A robot stores air at 8.3 bar, with relief at 8.6 bar, and needs one common junction for it under a 3 mm shelf. Places are (x,y) in mm from the junction's middle. Five R1/8 fittings screw in from above through 17 mm holes in the shelf, all at x −7: a vent valve at y −52, a gauge at −26, a relief valve at −2, a pressure switch at 24 and a hose fitting at 52. Two more R1/8 connections face out along y at the ends, 13 mm below the shelf and also at x −7, one for the supply hose and one spare. M4 screws come down through the shelf at (7,±40). A motor's plate leaves 26 mm of height below the shelf. One is needed this year.

Seven connections in two directions suit a solid block with one bore through it. I saw it from 6061 flat bar, 30 x 140 x 25 mm, which leaves 1 mm above the motor's plate. The rest is drilling and tapping.

An 8.6 mm gallery runs the whole length, and the top ports have the same core. The core of an Rp1/8 thread is 8.57 mm and may reach only about 8.64 mm, so the 8.8 mm drill for G1/8 would leave all seven threads about 0.16 mm too open for fittings that seal in the thread. The gallery's ends are tapped 8 mm deep without another drill. The five top ports are drilled 12 mm deep and break into the gallery, whose top lies 8.7 mm down, just under their threads.

The gallery is off centre, which leaves room beside it for the two M4 threads, with about 7.7 mm of metal between. On the other side the wall is 3.1 mm at its thinnest, beside the threads. At 8.6 bar it carries about 1.4 MPa (0.86 x 4.9 / 3.1), so the threads set the block's size, not the pressure.

The model, in FreeCAD:

```python
"""Air manifold. The top face is z = 0; five Rp1/8 ports meet a gallery that is drilled and tapped from both ends."""

import FreeCAD as App
import Part
from FreeCAD import Vector

G18 = 9.73
G18_CORE = 8.6  # drill for Rp1/8; that for G1/8 is too wide for fittings that seal in the thread
MANIFOLD_SIZE = (30, 140, 25)
GALLERY_X = -7
MANIFOLD_SCREW_X = 7
MANIFOLD_PORTS = (-52, -26, -2, 24, 52)
MANIFOLD_SCREW_YS = (-40, 40)
DOWN = Vector(0, 0, -1)
PORT_DEEP, PORT_DRILLED, GALLERY_Z = 8, 12, -13

length, width, height = MANIFOLD_SIZE
block = Part.makeBox(length, width, height, Vector(-length / 2, -width / 2, -height))
block = block.cut(Part.makeCylinder(G18_CORE / 2, width, Vector(GALLERY_X, -width / 2, GALLERY_Z), Vector(0, 1, 0)))
for s in (-1, 1):
    end = Vector(GALLERY_X, s * width / 2, GALLERY_Z)
    block = block.cut(Part.makeCylinder(G18 / 2, PORT_DEEP, end, Vector(0, -s, 0)))
for y in MANIFOLD_PORTS:
    top = Vector(GALLERY_X, y, 0)
    block = block.cut(Part.makeCylinder(G18 / 2, PORT_DEEP, top, DOWN))
    block = block.cut(Part.makeCylinder(G18_CORE / 2, PORT_DRILLED, top, DOWN))
for y in MANIFOLD_SCREW_YS:
    block = block.cut(Part.makeCylinder(4 / 2, height, Vector(MANIFOLD_SCREW_X, y, 0), DOWN))  # M4

result = block
Part.show(result)
```
